Housing on the front of a robot's hull that carries the arm's turret. Datum: turret axis at the hull's top face; X forward, Z up.
- Turret flange: 176 mm across, seated at Z 52, with a 144 mm spigot 10 deep and six M5 screws on a 162 circle, the first 30° off X. Its drive hangs through into the hull.
- Hull: 224 wide, open inside from X 44 back, 186 wide as far as X -130 and 208 from X -141; M5 threads at X -128, -63, 34, Y ±105. Its top ends at X 50, then slopes down at 45°.
- Deck plate: starts at X -138. Its gasket needs a support across the opening from X -174, with M4 threads at (-168, ±35).
- Cables: 24 mm way at the rear, Z 30; 16 mm way upward at (-120, -34).
- Front camera: 62 x 40, on a face at X 94, Z 4; M3 at ±26, ±15. Its lead goes in at Z 12.
- Load: 370 N m tilting, from the shoulder's drive at its peak; 170 N m about the axis.
- IP65, outdoors. 40 a year.

One piece has to join turret, hull, deck and camera without leaks, so I mill it from a block of 6061. At 40 a year a casting pattern would not pay, and the turret's bore needs machining anyway.

The roof is 15 mm thick round the turret, because the flange's M5 holes are drilled 12.7 mm deep and must stay blind. Behind the turret it thins to 6 mm, like the rear wall. A 6 mm foot spreads to the hull's full width for the six hull screws. Tilting forward, 370 N m over 162 mm between the end pairs is 2.3 kN, or about 1.1 kN a screw; an M5 of class 8.8 clamps with about 6 kN.

A 6 mm lip reaches back inside the hull's opening, level with its top, and carries the deck's gasket across. A chin follows the sloping nose and gives the camera an upright face. The underside is open, so the drive hangs through and the cutter reaches the whole cavity.

The model, in CadQuery:

```python
"""Pedestal. X forward, Z up; the brief's datum, the turret's axis at the hull's top, lies at X 228, Z 76 here."""

import math
import cadquery as cq

LEAD_IN = 0.4  # chamfer at bores, spigots and shaft ends
SLIP = 0.05  # play of a pilot or a glued seat


def polar(radius, degrees, centre=(0, 0)):
    return centre[0] + radius * math.cos(math.radians(degrees)), centre[1] + radius * math.sin(math.radians(degrees))


def both(*points):
    """An outline's points, then their mirror images about its first axis."""
    return [*points, *((p[0], -p[1], *p[2:]) for p in reversed(points) if p[1])]


def chain(level, corners):
    """A closed wire at a level. Each corner is one point or an arc's three; lines join them."""
    wire = cq.Workplane("XY", origin=(0, 0, level)).moveTo(*corners[0][0])
    for k, corner in enumerate(corners):
        if k:
            wire = wire.lineTo(*corner[0])
        if len(corner) == 3:
            wire = wire.threePointArc(corner[1], corner[2])
    return wire.close()


def outline(level, *points):
    """A polygon of (x, y) or (x, y, radius)."""
    corners = []
    for before, point, after in zip(points[-1:] + points[:-1], points, points[1:] + points[:1]):
        if len(point) == 2:
            corners.append([point])
            continue
        p, size = cq.Vector(point[:2]), point[2]
        a, b = (cq.Vector(before[:2]) - p).normalized(), (cq.Vector(after[:2]) - p).normalized()
        half = a.getAngle(b) / 2
        leg = size / math.tan(half)
        arc = (p + a * leg, p + (a + b).normalized() * (size / math.sin(half) - size), p + b * leg)
        corners.append([(v.x, v.y) for v in arc])
    return chain(level, corners)


def run_angles(wheels):
    """The direction of each straight run of a band that goes anticlockwise round (x, y, radius)."""
    return [math.degrees(math.atan2(b[1] - a[1], b[0] - a[0]) + math.asin((a[2] - b[2]) / math.dist(a[:2], b[:2])))
            for a, b in zip(wheels, wheels[1:] + wheels[:1])]


def band(level, *wheels):
    """The outline of such a band; a negative radius is a hollow, none a sharp corner."""
    runs, corners = run_angles(wheels), []
    for (x, y, r), come, go in zip(wheels, runs[-1:] + runs[:-1], runs):
        turn = (go - come) % 360 if r > 0 else -((come - go) % 360)
        corners.append([polar(r, come - 90 + turn * k / 2, (x, y)) for k in range(3 if r else 1)])
    return chain(level, corners)


PITCH = {3: 0.5, 5: 0.8}


def tapped(places, size, length, grip):
    """Tapped holes for screws of that length and grip, sunk below the places."""
    depth = round(length - grip + 1.6 * PITCH[size], 1)
    drilled = round(depth + 1.7 * PITCH[size], 1)
    thread = places.circle(size / 2).extrude(-depth)
    core = places.circle((size - PITCH[size]) / 2).extrude(-drilled)
    return thread.union(core)


HULL_Y = 112
HULL_TOP = 76
NOSE_X = 310
NOSE_SLOPE = 32
WALL, PAD_Y, ROOM_FRONT = 8, 93, 272  # the hull's side wall, half the width of its opening at the front, front end of the opening
RIB_Y = 35  # ribs on the end walls of the hull's opening
DECK_FRONT = 90
TURRET_X, PEDESTAL_R, PEDESTAL_TOP, PEDESTAL_FOOT = 228, 88, 128, 6
FLANGE_PILOT = 144
PLUG_Z = 106
FACE_X, FACE_Z = 322, 80  # the front camera's seat
LIP_X = 54
LIP_Z = HULL_TOP - 6
RADIO_HOLE = (108, -34)

brow = NOSE_X - NOSE_SLOPE + 0.5
turret = (TURRET_X, 0, PEDESTAL_R)

pedestal = band(
    44, turret, (132, 77, 20), (DECK_FRONT + 6, 78, 6), (DECK_FRONT + 6, -78, 6), (132, -77, 20)
).extrude(PEDESTAL_TOP - 44)
chin = band(
    FACE_Z - 24, turret, (315.3, -41.5, -8.5), (FACE_X, -33, 0), (FACE_X, 33, 0), (315.3, 41.5, -8.5)
).extrude(46)

# the chin lies over the hull's nose
hull = (
    cq.Workplane("XZ")
    .polyline([(0, 0), (brow + HULL_TOP, 0), (brow, HULL_TOP), (0, HULL_TOP)])
    .close()
    .extrude(HULL_Y, both=True)
)
pedestal = pedestal.union(chin).cut(hull)

foot = both((brow + 7.5, 77.3, -8.5), (brow - 1, HULL_Y, 0), (DECK_FRONT, HULL_Y, 0))
pedestal = pedestal.union(band(HULL_TOP, turret, *foot).extrude(PEDESTAL_FOOT))

# the deck's gasket crosses the hull on this lip
side, pad = HULL_Y - WALL - 0.3, PAD_Y - 0.3
lip = outline(
    LIP_Z, *both((110, pad), (98, pad, 12), (98 - side + pad, side, 12), (LIP_X, side))
).extrude(HULL_TOP - LIP_Z)
lip = lip.intersect(
    cq.Workplane("XY", origin=(LIP_X, 0, LIP_Z))
    .box(DECK_FRONT + 6 - LIP_X, 2 * HULL_Y, HULL_TOP - LIP_Z, centered=(False, True, False))
)
pedestal = pedestal.union(lip)

# the flange's pilot bore
top = cq.Workplane("XY", origin=(TURRET_X, 0, PEDESTAL_TOP))
pedestal = (
    pedestal.cut(top.circle((FLANGE_PILOT + SLIP) / 2).extrude(-(PEDESTAL_TOP - HULL_TOP - 4)))
    .faces(">Z")
    .edges(cq.selectors.RadiusNthSelector(-2))
    .chamfer(LEAD_IN)
)

# the room inside
room = outline(
    HULL_TOP,
    *both((ROOM_FRONT, 70, 12), (250, 79, 40), (215, 82, 40), (160, 82, 40), (DECK_FRONT + 6, 79, 10)),
).extrude(PEDESTAL_TOP - 15 - HULL_TOP)
rear_room = (
    cq.Workplane("XY", origin=(DECK_FRONT + 6, 0, HULL_TOP))
    .box(141 - DECK_FRONT - 6, 158, PEDESTAL_TOP - 6 - HULL_TOP, centered=(False, True, False))
    .edges("|Z")
    .fillet(10)
)
pedestal = pedestal.cut(room).cut(rear_room)

# holes for the plug, the radio and the front camera's cable
plug_hole = cq.Workplane("YZ", origin=(DECK_FRONT, 0, PLUG_Z)).circle(12).extrude(6)
radio_hole = cq.Workplane("XY", origin=(*RADIO_HOLE, PEDESTAL_TOP)).circle(8).extrude(-6)
camera_hole = cq.Workplane("YZ", origin=(FACE_X, 0, FACE_Z + 8)).circle(8.5 / 2).extrude(-31)
pedestal = pedestal.cut(plug_hole).cut(radio_hole).cut(camera_hole)

# screw holes
pedestal_screws = (
    cq.Workplane("XY", origin=(0, 0, HULL_TOP))
    .pushPoints([(x, y) for x in (100, 165, 262) for y in (-105, 105)])
    .circle(5.5 / 2)
    .extrude(PEDESTAL_FOOT)
)
lip_screws = (
    cq.Workplane("XY", origin=(0, 0, LIP_Z))
    .pushPoints(both((LIP_X + 6, RIB_Y)))
    .circle(4 / 2)
    .extrude(HULL_TOP - LIP_Z)
)
flange_screws = tapped(
    cq.Workplane("XY", origin=(TURRET_X, 0, PEDESTAL_TOP)).polarArray(162 / 2, 30, 360, 6), 5, 16, 6
)
camera_screws = tapped(
    cq.Workplane("YZ", origin=(FACE_X, 0, FACE_Z)).rarray(52, 30, 2, 2), 3, 16, 10
)
pedestal = pedestal.cut(pedestal_screws).cut(lip_screws).cut(flange_screws).cut(camera_screws)

result = pedestal
```
